A string instrument's belly is a 1.1 mm plastic shell, too soft where the bridge stands, and needs a light stiffener inside it that gives at least 100 N/mm there, square to the shell. Taken from the middle of the span, the inner face is flat for 64 mm each way, then curves down 3.2 mm at 80 mm and 7 mm at 86 mm into nearly upright side walls that are 24 mm deep; the bridge stands 40 mm to one side of the middle. The bow drags on the bridge with about 1 N, and five stiffeners are needed a year.

Stiffness for little weight points to spruce with its grain along the span. I make the bar 172.6 mm long, so that it reaches from wall to wall and its ends are held by the walls as well as by the face.

The depth does the work. At 3 × 15 mm the second moment is 3 × 15³ / 12 = 844 mm⁴. Taken as simply supported, with 46 and 126 mm either side of the bridge and 10 GPa along the grain, that gives 3EIL / a²b² = about 128 N/mm. At 12 mm deep it would be half of that and fail the target.

The top edge follows the shell's flat and its curved shoulders, so the glue line stays thin all along. A laser cuts that outline from 3 mm sheet in one pass, with no tooling.

CAD program (CadQuery, mm):

```python
"""Belly bar. Its grain runs along it."""

import cadquery as cq

BAR_T = 3
BAR_DEEP = 15
BAR_SHOULDER = [(64, 0, 80), (80, 3.2, 20), (86, 7, 4), (86.3, BAR_DEEP)]  # from its middle, below the belly's flat, radius

half = [(x, -deep) for x, deep, *_ in BAR_SHOULDER]
bar = (
    cq.Workplane("XY")
    .polyline(half[::-1] + [(-x, y) for x, y in half])
    .close()
    .extrude(BAR_T)
)
for x, _, radius in BAR_SHOULDER[:-1]:
    bar = bar.edges("|Z").filter(lambda e: abs(abs(e.Center().x) - x) < 0.01).fillet(radius)

result = bar
```
